A brushless motor drives a combat robot's weapon by a short toothed belt. This part mounts the motor and lets the belt be fitted and tightened. The origin is the motor's axis in its working place, with y pointing away from the weapon's axis.
- The motor stands on top. It has four M3 threads at (±12.5, 0) and (0, ±12.5), and a base 36 mm across. Its shaft's end turns in the middle, within 12 mm.
- Two fixed posts carry the part. Their flat tops are 8 mm wide and run from y = -30 to -12, at x = ±24. Each has an M3 thread at y = -15.9, reached from above.
- The motor must move 4 mm toward the weapon to slip the belt on, and 1.5 mm the other way to tighten it.
- The belt pulls toward the weapon with up to 30 N, 33 mm above the posts.
- Two a year.

All the mounting faces are level, so a flat plate is enough: 5052 aluminium, 2.28 mm thick, laser-cut and tumbled.

The adjustment comes from two slots for the post screws. Each lets the plate travel 5.5 mm, the 4 mm inward and 1.5 mm outward together. The belt pulls high above the plate and tries to tip the motor toward the weapon. Two ears therefore run on past the screws along the posts, to y = -27.4. They press on the posts 11.5 mm beyond the screws, and still 10 mm with the plate fully outward, so each screw has to hold only 30 N x 33 mm / 2 / 10 mm = 50 N. Beside the slots, where each ear joins the plate, the bending stress is about 55 MPa against 193 MPa yield.

The middle hole is 12 mm, so the shaft's end turns freely. On the far side the outline is rounded closely round the motor's screws, since no post stands there and the motor's far screw, which keeps the motor from tipping, pulls on the plate with at most 30 N x 30.7 mm / 29 mm = 32 N.

CAD program (OpenSCAD, mm):

```openscad
// Motor plate.

$fn = 96;

BELT_CENTRES = 49.9;
OUTRUNNER_TUBE = 12;
OUTRUNNER_HOLES = [[-12.5, 0], [12.5, 0], [0, -12.5], [0, 12.5]];
MOTOR_PLATE_T = 2.28;
MOTOR_PLATE_D = 33;
MOTOR_PLATE_NOSE = 24;  // from the motor's axis, before it is rounded
MOTOR_PLATE_EAR = 9;
POST_X = 24;  // a key reaches both screws from above, outside belt, pulley and motor
POST_Y = 34;
HEEL_Y = 24;  // from the weapon's axis, as POST_Y is; with the plate fully outward, its ears still bear here against the belt's pull
TENSION_TRAVEL = [4, 1.5];  // inward, outward; the belt passes the motor pulley's flange at 3.1 inward
M3_CLEAR = 3.4;
CORNER_R = 3;
eps = 0.01;

inward = TENSION_TRAVEL[0];
outward = TENSION_TRAVEL[1];
slot_y = POST_Y - BELT_CENTRES + (inward - outward) / 2;
heel_y = HEEL_Y - BELT_CENTRES - outward;
outer_x = POST_X + MOTOR_PLATE_EAR / 2;
inner_x = POST_X - MOTOR_PLATE_EAR / 2;
ear_y = slot_y + (inward + outward + MOTOR_PLATE_EAR) / 2;

// each corner is [x, y, radius]
half = [
    [inner_x - MOTOR_PLATE_EAR / 2, -MOTOR_PLATE_D / 2, CORNER_R],
    [inner_x, heel_y, CORNER_R],
    [outer_x, heel_y, CORNER_R],
    [outer_x, ear_y, CORNER_R]
];
outline = concat(
    half,
    [[0, MOTOR_PLATE_NOSE, MOTOR_PLATE_D / 2]],
    [for (i = [len(half) - 1 : -1 : 0]) [-half[i][0], half[i][1], half[i][2]]]
);

function xy(p) = [p[0], p[1]];
function unit(v) = v / norm(v);

// points of the arc of radius r that rounds corner p between its neighbours a and b
function corner_arc(a, p, b, r) =
    let (
        u = unit(a - p),
        v = unit(b - p),
        centre = p + unit(u + v) * 2 * r / norm(u - v),
        tangent = r * norm(u + v) / norm(u - v),
        from = p + u * tangent - centre,
        to = p + v * tangent - centre,
        start = atan2(from[1], from[0]),
        turn = (atan2(to[1], to[0]) - start + 540) % 360 - 180,
        steps = ceil($fn * abs(turn) / 360)
    )
    [for (i = [0 : steps]) centre + r * [cos(start + turn * i / steps), sin(start + turn * i / steps)]];

module rounded_polygon(corners) {
    n = len(corners);
    polygon([
        for (i = [0 : n - 1])
            each corner_arc(
                xy(corners[(i + n - 1) % n]),
                xy(corners[i]),
                xy(corners[(i + 1) % n]),
                corners[i][2]
            )
    ]);
}

module tension_slot() {
    hull()
        for (y = [-1, 1] * (inward + outward) / 2)
            translate([0, y]) circle(d = M3_CLEAR);
}

module plate() {
    difference() {
        linear_extrude(MOTOR_PLATE_T) rounded_polygon(outline);
        translate([0, 0, -eps]) linear_extrude(MOTOR_PLATE_T + 2 * eps) {
            circle(d = OUTRUNNER_TUBE);  // clears the shaft's end
            for (p = OUTRUNNER_HOLES)
                translate(p) circle(d = M3_CLEAR);
            for (x = [-POST_X, POST_X])
                translate([x, slot_y]) tension_slot();
        }
    }
}

plate();
```
